The main toggle switch of a small robot hangs at the left edge of its upper deck, a plastic plate 5 mm thick, and needs a holder there. The switch's body is 28 x 15 mm and 17 mm tall, with two terminals, each 7 mm wide, reaching 7 mm below it at 9 mm either side of its middle. Its lever's tip is 46 mm above the body's base and must stay under 50 mm above the deck's top, below a scanner's beam. A wheel turns 33 mm below the deck's underside. A finger pushes the lever along the deck's edge with about 10 N. The holder may be permanent. Make 20 a year.

I print an open box in PETG, 37 x 26 x 15 mm, with a groove along one side that slides over the deck's edge and is glued. The groove is 5.4 mm high, 0.2 mm of play above and below the plate, and 5 mm deep. A 10 N push at the lever's tip acts about 40 mm above the plate, and the groove's 37 mm length turns that into some 11 N at its ends, little for a glued joint.

The switch stands 3 mm below the deck's underside, so the lever's tip is only 38 mm above the deck's top. Its cavity has 0.2 mm of play all round for glue. A 25 x 11 mm window in the 2 mm floor lets the terminals through. The box prints floor down, with support under the lip above the groove. The wall between cavity and groove is only 1 mm thick, backed by the deck's edge.

CAD program (FreeCAD, mm):

```python
"""Switch pocket. Its groove takes the deck's edge; z = 0 is the switch's seat."""

import FreeCAD as App
import Part
from FreeCAD import Vector

SHELL_HALF = 70
DECK_TOP = 135
DECK_T = 5
DECK_UNDER = DECK_TOP - DECK_T
SWITCH_AT = (64, -78.7, 127)
SWITCH_BODY = (28, 15, 17)
HOLDER_SIZE, HOLDER_FLOOR, HOLDER_SHIFT, HOLDER_PLAY = (37, 26, 15), 2, 0.7, 0.2


def brick(x0, x1, y0, y1, z0, z1):
    return Part.makeBox(x1 - x0, y1 - y0, z1 - z0, Vector(x0, y0, z0))


length, width, height = HOLDER_SIZE
under, top, edge = DECK_UNDER - SWITCH_AT[2], DECK_TOP - SWITCH_AT[2], -SHELL_HALF - SWITCH_AT[1]

pocket = Part.makeBox(length, width, height, Vector(-length / 2, HOLDER_SHIFT - width / 2, -HOLDER_FLOOR))
x, y = SWITCH_BODY[0] / 2 + HOLDER_PLAY, SWITCH_BODY[1] / 2 + HOLDER_PLAY
pocket = pocket.cut(brick(-x, x, -y, y, 0, height))
x, y = (SWITCH_BODY[0] - 3) / 2, (SWITCH_BODY[1] - 4) / 2
pocket = pocket.cut(brick(-x, x, -y, y, -HOLDER_FLOOR, 0))  # window for the terminals
pocket = pocket.cut(brick(-length, length, edge, width, under - HOLDER_PLAY, top + HOLDER_PLAY))
pocket = pocket.cut(brick(-length, 2.5 - length / 2, -7.5, 5.5, under + 0.5, top - 0.5))
pocket = pocket.cut(brick(-length, length, -width, HOLDER_SHIFT - width / 2 + 0.3, height / 2 - HOLDER_FLOOR - 0.2, height / 2 - HOLDER_FLOOR + 0.2))  # a line 0.3 mm deep along the outer side

result = pocket.removeSplitter()
Part.show(result)
```
